This plate closes the chamber of a spice mill and carries the feed tower. Heights are in mm above the chamber's sealing face, bearings from the hinge.

- Chamber: sealing face up to Ø183, with a silicone ring between Ø168 and Ø178 standing 0.8 proud.
- Tower: Ø129 tube, 2 thick, welded on at height 11. Inside it a funnel with a Ø50 mouth stands at height 7.
- Hinge leaf: 44 wide, 4.76 thick, underside at 6, inner end at radius 85; two M5 screws at radius 94, 13 to each side.
- Clamp forks: two at ±120°, 26 wide, underside at 8, inner ends at radius 86; each is pressed down with an estimated 1 kN.
- Switch striker: welded to the edge at −38°, shaped to Ø200.
- The user lifts the lid, and hinge friction holds it open, so weight counts.
- Food contact: no rust, no paint.
- 1,500 a year.

The sealing face must be flat and the rest is round, so the lid is turned on both sides from a laser-cut ring of 304 plate. It is Ø200 and 11 mm thick.

The underside is left full from Ø160 outward. That ring bears on the chamber and squeezes the seal by 0.8 mm before metal meets metal. Further in, two steps of 2 mm, at Ø160 and Ø117, take about 0.4 kg off what the user lifts and the hinge holds.

On top, a Ø123 pocket 4 mm deep lets the funnel stand at height 7. The Ø50 hole continues the funnel's mouth. The plate is thinnest here, at 3 mm.

Seats for hinge leaf and clamp forks are milled into the rim, 5 and 3 mm deep. They place these parts for screwing and welding. The two M5 holes go right through, but lie outside the sealing face, so no powder reaches them. The outer edges are rounded, 1.5 mm above and 0.8 below.

CAD program (build123d, mm):

```python
"""Lid."""

from build123d import *

FOOT_H = 15
BASE_H = 47
STEP_H = 5
JACKET_H = 231.5
JACKET_Z = FOOT_H + BASE_H + STEP_H
JACKET_END_PLAY = 0.5  # under the chamber, which seats on the motor alone
BOWL_Z = JACKET_Z + JACKET_H + JACKET_END_PLAY
BOWL_H = 89
RIM_D = 200
RIM_Z = BOWL_Z + BOWL_H
CLAMP_AZ = 120
CLAMP_AT = 114
PRONG_W = 26
PRONG_ROOT = 28
PRONG_Z, PRONG_PLAY, LID_SEAT_R = 396, 0.3, 3.5  # the forks are let into the lid
HINGE_X = 117
HINGE_Z = 377
LEAF_UP = 17
LEAF_END = 85
LEAF_SEAT_W, LEAF_SCREWS = 46, ((94, -13), (94, 13))
LID_H, LID_EDGE_R, LID_LIP_R, INLET_D = 11, 1.5, 0.8, 50
LID_RECESS_D, LID_STEP_D, LID_STEP = 160, 117, 2  # two shallow steps in its underside
LID_POCKET_D, LID_POCKET_DEEP = 123, 4  # under the tower
ON_BASE = (Align.CENTER, Align.CENTER, Align.MIN)
OUTWARD = (Align.MIN, Align.CENTER)
SIDES = (-1, 1)


def level(z, az=0, radius=0):
    """Upright at a height, with x along a bearing."""
    return Rot(0, 0, az) * Pos(radius, 0, z)


def rims(builder, d):
    """The circular edges of one diameter, from the lowest up."""
    return builder.edges().filter_by(GeomType.CIRCLE).filter_by(lambda e: abs(2 * e.radius - d) < 0.01).sort_by(Axis.Z)


with BuildPart() as lid:
    Cylinder(RIM_D / 2, LID_H, align=ON_BASE)
    fillet(rims(lid, RIM_D)[-1], LID_EDGE_R)
    fillet(rims(lid, RIM_D)[0], LID_LIP_R)
    Hole(LID_RECESS_D / 2, LID_STEP)
    Hole(LID_STEP_D / 2, 2 * LID_STEP)
    with Locations((0, 0, LID_H)):
        CounterBoreHole(INLET_D / 2, LID_POCKET_D / 2, LID_POCKET_DEEP)
    fillet([rims(lid, LID_RECESS_D)[-1], rims(lid, LID_STEP_D)[-1], rims(lid, LID_POCKET_D)[0]], 1)
    with BuildSketch(Plane.XY.offset(HINGE_Z + LEAF_UP - RIM_Z)):  # seat of the hinge leaf
        with Locations((LEAF_END, 0)):
            RectangleRounded(HINGE_X - LEAF_END, LEAF_SEAT_W, LID_SEAT_R, align=OUTWARD)
    extrude(amount=LID_H, mode=Mode.SUBTRACT)
    with BuildSketch(Plane.XY.offset(PRONG_Z - RIM_Z)):  # seats of the clamp forks
        with Locations(*[level(0, s * CLAMP_AZ, CLAMP_AT - PRONG_ROOT) for s in SIDES]):
            RectangleRounded(PRONG_ROOT, PRONG_W + 2 * PRONG_PLAY, LID_SEAT_R, align=OUTWARD)
    extrude(amount=LID_H, mode=Mode.SUBTRACT)
    with Locations(*LEAF_SCREWS):
        Hole(2.5)  # M5

result = lid.part
```
